- Joins the thigh linkage of a lifting suit to the cuff: hinge at one end, cuff swivel at the other.
- Datum: the hinge axis, fore and aft; x down the thigh, heights outward.
- Hinge: 8 mm pin, gripping 40 mm outside. The bar above is 26 mm wide over its bushes and 19 thick, and ends its swing against a flat 8 mm from the axis.
- Swivel: a 12 mm stud at x = 24, in two flanged bushes of 14 mm outside and 6 long, rated at 80 MPa. Between the stud's flange and its washer are 14.1 mm, including two 1 mm bush flanges. The stud's flange lies inboard.
- A 5 mm pin, 10 long, must stand 3.5 mm out of the inboard face at radius 13 from the stud. Seen from outside, anticlockwise from x, it sits at 214 degrees on the left leg and 46 on the right.
- Load: 190 N fore and aft, 101 mm inboard of the swivel's middle.
- 200 a year. Sweat.

The offset load tips the stud with 190 N × 0.101 m = 19 N m. The washer spacing leaves 12 mm of link at the swivel. There the two bushes' centres stand 7 mm apart, so each takes 2.7 kN, or 46 MPa on its 12 × 5 mm, below the rated 80.

The link is a short block of 7075-T6, milled and anodised. At the hinge it is 16 mm thick and forms a fork with a 26.2 mm gap and cheeks 6.9 mm wide. The fork's flat floor, 8 mm from the axis, is the stop for the bar above. Beyond the fork the outer face steps down to the 12 mm the stud allows, and the end is rounded at 18 mm.

Both pin positions are drilled in every link, 6.5 mm deep, and only one is filled. So a single part fits either leg, and the choice of pin makes it left or right.

The model, in FreeCAD:

```python
"""Lower link."""

import FreeCAD as App
import Part
from FreeCAD import Vector
from math import cos, radians, sin

hands = (-1, 1)
lower_length = 24
link_turn = 6
lead_in = 0.3
tight = 0.02


def polar(r, angle, x=0, y=0):
    return x + r * cos(radians(angle)), y + r * sin(radians(angle))


fork_width = 40
fork_gap = 26.2
fork_r = 8
fork_web = 5
lug_round = 6
pin_d = 8
boss_r = 18
boss_height = 12
stud_bush = (12, 14, 6, 20)
swing_r = 13
swing_pin = 5
swing_depth = 6.5
swing_angle = 40
swing_spots = {h: polar(swing_r, swing_angle + 90 + (90 - link_turn) * h, lower_length) for h in hands}  # each link has its pin in one of them, so a cuff seats only with its shell in front


def holes(shape, spots, d, z0, z1):
    return shape.cut([Part.makeCylinder(d / 2, z1 - z0, Vector(x, y, z0)) for x, y in spots])


def fork_holes(shape, x, y, z):
    length = fork_width + 2
    return shape.cut(Part.makeCylinder(pin_d / 2, length, Vector(x, y - length / 2, z), Vector(0, 1, 0)))


x_end = lower_length + boss_r
part = Part.makeBox(fork_r + x_end, fork_width, 2 * fork_r, Vector(-fork_r, -fork_width / 2, -fork_r))
part = part.makeFillet(boss_r, [e for e in part.Edges if e.CenterOfMass.x > x_end - 1e-3 and abs(e.CenterOfMass.z) < 1e-3])
part = part.makeFillet(lug_round, [e for e in part.Edges if e.CenterOfMass.x < -fork_r + 1e-3 and abs(e.CenterOfMass.y) < 1e-3])
part = part.cut(Part.makeBox(60, 60, 20, Vector(fork_r + fork_web, -30, boss_height - fork_r)))
part = part.cut(Part.makeBox(30, fork_gap, 30, Vector(fork_r - 30, -fork_gap / 2, -15)))
part = holes(part, [(lower_length, 0)], stud_bush[1], -fork_r, fork_r)
part = part.makeChamfer(lead_in, [e for e in part.Edges if isinstance(e.Curve, Part.Circle) and abs(e.Curve.Radius - stud_bush[1] / 2) < 1e-3])
part = holes(part, swing_spots.values(), swing_pin - tight, -fork_r, swing_depth - fork_r)
part = holes(part, swing_spots.values(), swing_pin - 0.2, -fork_r, swing_depth + 0.7 - fork_r)
part = fork_holes(part, 0, 0, 0)

result = part
Part.show(result)
```
